An 8 mm sensor cable has to pass a running wheel inside the hollow leg of a driverless reel carrier. Please design what guides and shields it there.

The leg's bore is 124 mm square. The wheel, 250 mm in diameter and 90 wide, runs in the middle of it, which leaves 17 mm on each side. Lengths are from the wheel's axis, heights from the bore's floor. The axle crosses the bore with its underside 37 up. Steel baffles, with 1 mm of play all round, close the bore 140 before and behind the axis, and a steel bracket on the outer wall, 425 ahead, has its lower edge 24 up. All three hold your part.

The cable enters by a hole 1,245 behind the axis. A hand opening starts 660 ahead. The wheel throws up grit and paper dust. There is no other load. We need 50 a year.

The cable needs a closed way through a 17 mm gap, so a plain round tube is enough. At 12 mm outside and 1 mm wall it has a 10 mm bore for the 8 mm cable and, lying against the leg's outer wall, stays 5 mm clear of the tyre. Its centre is 18 mm above the floor, so its top touches the bracket's lower edge at 24 and passes 13 mm under the axle.

It is S355 precision tube, because it is welded to the steel bracket and baffles. It is sawn to length, and both ends are deburred inside so that they don't cut the cable's jacket.

The tube is 1,640 mm long. It starts 1,115 behind the wheel's axis, 130 short of the cable's entry, which leaves room for the bend. It ends 525 ahead, 135 before the hand opening, where the cable's end can be caught. The long rear end hangs free from its baffle and sags about 9 mm under its own weight and the cable's: nearly 4 by its own bending, and the rest because the baffle can drop 1 mm and tilt. Of the 12 mm below it, about 3 are left at rest.

The part in CadQuery (millimetres):

```python
"""Conduit, drawn upright: z runs ahead along the leg, and the wheel's axis is at z = 1015."""

import cadquery as cq

CONDUIT_D = 12
CONDUIT_WALL = 1
CONDUIT_X0 = -100
CONDUIT_X1 = 1540

result = (
    cq.Workplane("XY", origin=(0, 0, CONDUIT_X0))
    .circle(CONDUIT_D / 2)
    .circle(CONDUIT_D / 2 - CONDUIT_WALL)
    .extrude(CONDUIT_X1 - CONDUIT_X0)
)
```
